Job: carry an eye between the two cheeks of a fork, at each end of the rod that drives a robot's forearm. That makes 600 pins a year.

All positions are from the fork's middle. It is 210 mm wide outside and 120 mm inside, in aluminium, with recesses of 80 mm, 9 mm deep, in both outer faces. One cheek has a 50 mm bore. The other guides a loose sleeve of 50 mm bore, which presses on the near bearing and ends 97 mm out. A nut M50 × 1.5, 14 mm thick, bears on that sleeve. The eye's two bearings, 50 mm bore and 20 mm wide, are centred at 36 mm on either side. A spacer ring of 50 mm bore, from 46 to 60 mm out, holds the far bearing off the cheek with the 50 mm bore.

Load: 28 kN from weight, 97 kN at peak torque. Grease comes from the cap over the nut, which leaves 10 mm beyond the fork's face, and has to reach the space between the bearings.

Bending decides the steel. If each cheek carries at the middle of its bore, 78 mm out, the lever to the bearing is 42 mm. At 97 kN that is 48.5 × 42 = 2,040 N m, or about 168 MPa in a 50 mm pin with a 16 mm hole. Tempered 42CrMo4 bears this, with reserve for the small cross hole.

The pin is turned, then ground. Its head, 68 × 8 mm, lies in one recess, and the first 36 mm are a press fit in that cheek. From there on it is a plain 50 mm, so the sleeve can slide when the nut sets the bearings. The thread ends 9 mm above the fork's face, just under the cap.

For the grease, a 16 mm hole runs 101 mm in from the threaded end. A 5 mm cross hole leads out of it, 18 mm from the fork's middle and clear of both bearings.

CAD program (CadQuery, mm):

```python
"""Fork pin. Z = 0 is the head's underside, 96 mm from the fork's middle; Z runs toward the nut."""

import cadquery as cq

PRESS = 0.05
PIN_D, PIN_HEAD, PIN_PITCH = 50, 68, 1.5
RECESS = 9
EYE_GAP = 5
NUT_W = 14
NUT_GAP = 1  # a fork's nut stands off its cheek, and sets the bearings through a sliding sleeve
WIDE_EYE_W = 110
FORK_W = 210

seat = (FORK_W - WIDE_EYE_W) / 2 - EYE_GAP - RECESS
grip = FORK_W - 2 * RECESS + NUT_GAP
outlet = FORK_W / 2 - RECESS + 18

r, head, end = PIN_D / 2, PIN_HEAD / 2, grip + NUT_W + 2 * PIN_PITCH

# A threaded end with its relief and chamfer, from the shoulder outward.
shoulder = grip - 4
root, relief = round(r - 0.75 * PIN_PITCH, 1), shoulder + 2 * PIN_PITCH

pin = (
    cq.Workplane("XZ")
    .polyline([
        (0, -8),
        (head - 1, -8),
        (head, -7),
        (head, 0),
        (r + PRESS / 2, 0),
        (r + PRESS / 2, seat - 1),
        (r, seat),
        (r, shoulder),
        (root, shoulder),
        (root, relief),
        (r, relief),
        (r, end - PIN_PITCH),
        (r - PIN_PITCH, end),
        (0, end),
    ])
    .close()
    .revolve(360, (0, 0), (0, 1))
)

# grease way from the cap to the room between the bearings
pin = pin.faces(">Z").workplane(origin=(0, 0, end)).hole(16, end + 5 - outlet)
pin = pin.cut(cq.Workplane("YZ", origin=(6, 0, outlet)).circle(5 / 2).extrude(r))

result = pin
```
